Seven hollow air-valve bases are clamped in a row between two end blocks. A gasket seals each of the eight joints, 80,000 a year.

- Metal stops close every joint to 1.2 mm. The gasket has y 24-163.5 and z 0-57, in mm from the bases' front and sole.
- Rooms to seal, as y,z, with 3 mm walls between them:
- A: 27,27 68,27 68,46 60,46 60,34 35,34 35,53 27,53
- B: 27,4 90,4 90,46 82,46 82,11 37,11 37,24 27,24
- supply: 49,14 79,14 79,46 71,46 71,24 49,24
- exhausts: 38,37 to 57,46 and 93,30 to 105,46
- pilot exhaust: 93,4 160.5,4 160.5,35.5 121,35.5 121,27 93,27
- wiring: 121,38.5 to 156,53, with grooves out to 119.2 and 157.6
- A and B open to one side only; the rest run through.
- Two 5 mm rods, at 43,19 and 113,36, clamp with 8 kN together. Air at 9 bar takes 2.1 kN of that; 5-50 °C.

Clamping force is what limits this gasket. I put a bead only 1.4 mm wide along the middle of each 3 mm wall. A flat sheet squeezed over the full width would need at least twice the force. Closing the beads takes about 2 kN by estimate, still to be tested. That leaves 8 - 2.1 - 2 = 3.9 kN in hand at proof pressure.

The beads are 1.5 mm high and the stops close them to 1.2, a squeeze of 20 %. A web 0.8 mm thick joins them. It is thinner than the gap, so it takes no clamping force, but it keeps the whole net in place while the row is stacked.

The web is open where air or wiring runs through, and left whole over A and B, where nothing passes. The rods get 5.5 mm holes.

It is pressed in nitrile rubber in a two-plate mould.

CAD program (build123d, mm):

```python
"""Joint gasket. A thin web, and a bead along the middle of each wall: 2 kN close it, and the rods give 8.

Drawn lying flat: x and y here are the bases' y and z, and the thickness runs up from z = 0.
"""

from math import radians, tan
from build123d import *

WEB = 0.8
BEAD = 1.4
DECK = 57
GASKET_Y = (24, 163.5)
JOINT_T = 1.5
CHANNEL_A = [(27, 27), (68, 27), (68, 46), (60, 46), (60, 34), (35, 34), (35, 53), (27, 53)]
CHANNEL_B = [(27, 4), (90, 4), (90, 46), (82, 46), (82, 11), (37, 11), (37, 24), (27, 24)]
GALLERY_P = [(49, 14), (79, 14), (79, 46), (71, 46), (71, 24), (49, 24)]
GALLERY_EA, GALLERY_EB = [(38, 37), (57, 46)], [(93, 30), (105, 46)]
GALLERY_PE = [(93, 4), (160.5, 4), (160.5, 35.5), (121, 35.5), (121, 27), (93, 27)]             # the pilots' exhaust
WIRING, GALLERY_WALL = [(121, 38.5), (156, 53)], 3
GALLERIES = [GALLERY_P, GALLERY_EA, GALLERY_EB, GALLERY_PE, WIRING]
TIE_RODS = [(43, 19), (113, 36)]
BOARD_Y = (119.6, 157.2)
Z = Vector(0, 0, 1)
ADD = Mode.ADD
CUT = Mode.SUBTRACT


def corners(points, r=0):
    """Corners (u, v, radius) of an outline."""
    if len(points) == 2:
        (a, b), (c, d) = points
        points = [(a, b), (c, b), (c, d), (a, d)]
    return [(*p, r)[:3] for p in points]


def inset(points, by):
    """A rectangle, or an anticlockwise outline, with its edges moved inward."""
    if len(points) == 2:
        (a, b), (c, d) = points
        return [(a + by, b + by), (c - by, d - by)]
    p = [Vector(q) for q in points]
    inward = [Z.cross(b - a).normalized() for a, b in zip(p, p[1:] + p[:1])]
    return [tuple(q + (m + n) * by / (1 + m.dot(n)))[:2] for q, m, n in zip(p, inward[-1:] + inward, inward)]


def prism(plane, points, depth, angle=0, r=0, mode=CUT):
    """An outline drawn out along the plane's normal, narrowing by the draft angle."""
    points = corners(points, r)
    with BuildSketch() as outline:
        Polygon(*[p[:2] for p in points], align=None)
        for u, v, radius in points:
            if radius:
                fillet(outline.vertices().sort_by_distance((u, v, 0))[0], radius)
    way = plane.z_dir * (1 if depth > 0 else -1)
    solid = Solid.extrude((plane * outline.sketch).face(), way * abs(depth))
    if angle:
        solid = solid.draft([f for f in solid.faces() if abs(f.normal_at().dot(way)) < 0.5], Plane(plane.origin, z_dir=way), angle)
    add(solid, mode=mode)


def cords(plane, outlines, width, depth, mode):
    """A net of strips along the edges of outlines."""
    with BuildSketch() as net:
        for outline in outlines:
            p = [Vector(q[:2]) for q in corners(outline)]
            for a, b in zip(p, p[1:] + p[:1]):
                add(Plane((a + b) / 2, x_dir=b - a) * SlotCenterToCenter((b - a).length, width, mode=Mode.PRIVATE))
    add(Solid.extrude((plane * net.sketch).face(), plane.z_dir * depth), mode=mode)


def turned(profile, at=(0, 0, 0), way=Z, mode=ADD):
    """A profile of (diameter, height) revolved about an axis."""
    face = Face(Wire.make_polygon([(d / 2, 0, h) for d, h in profile]))
    add(Plane(at, z_dir=way) * Solid.revolve(face, 360, Axis.Z), mode=mode)


def pin(at, way, d, length, angle=0, mode=CUT):
    """A round hole or boss, narrowing by the draft angle."""
    turned([(0, 0), (d, 0), (d - 2 * length * tan(radians(angle)), length), (0, length)], at, way, mode)


def flat(outline, thickness, windows=(), holes=(), r=1.5):
    """A flat piece on z = 0, with windows and holes (x, y, diameter)."""
    with BuildPart() as p:
        prism(Plane.XY, outline, thickness, r=r, mode=ADD)
        for window in windows:
            prism(Plane.XY, window, thickness, r=r)
        for x, y, d in holes:
            pin((x, y, 0), Z, d, thickness)
    return p.part


JOINT_OUTLINE = [(GASKET_Y[0] + 0.2, 0.5), (GASKET_Y[1] - 0.2, DECK - 0.1)]
ROD_HOLES = [(y, z, 5.5) for y, z in TIE_RODS]

rooms = [CHANNEL_A, CHANNEL_B, *GALLERIES[:-1], [(BOARD_Y[0], WIRING[0][1]), (BOARD_Y[1], WIRING[1][1])]]
with BuildPart() as p:
    add(Pos(0, 0, (JOINT_T - WEB) / 2) * flat(JOINT_OUTLINE, WEB, GALLERIES, ROD_HOLES))
    cords(Plane.XY, [inset(room, -GALLERY_WALL / 2) for room in rooms], BEAD, JOINT_T, ADD)

result = p.part
```
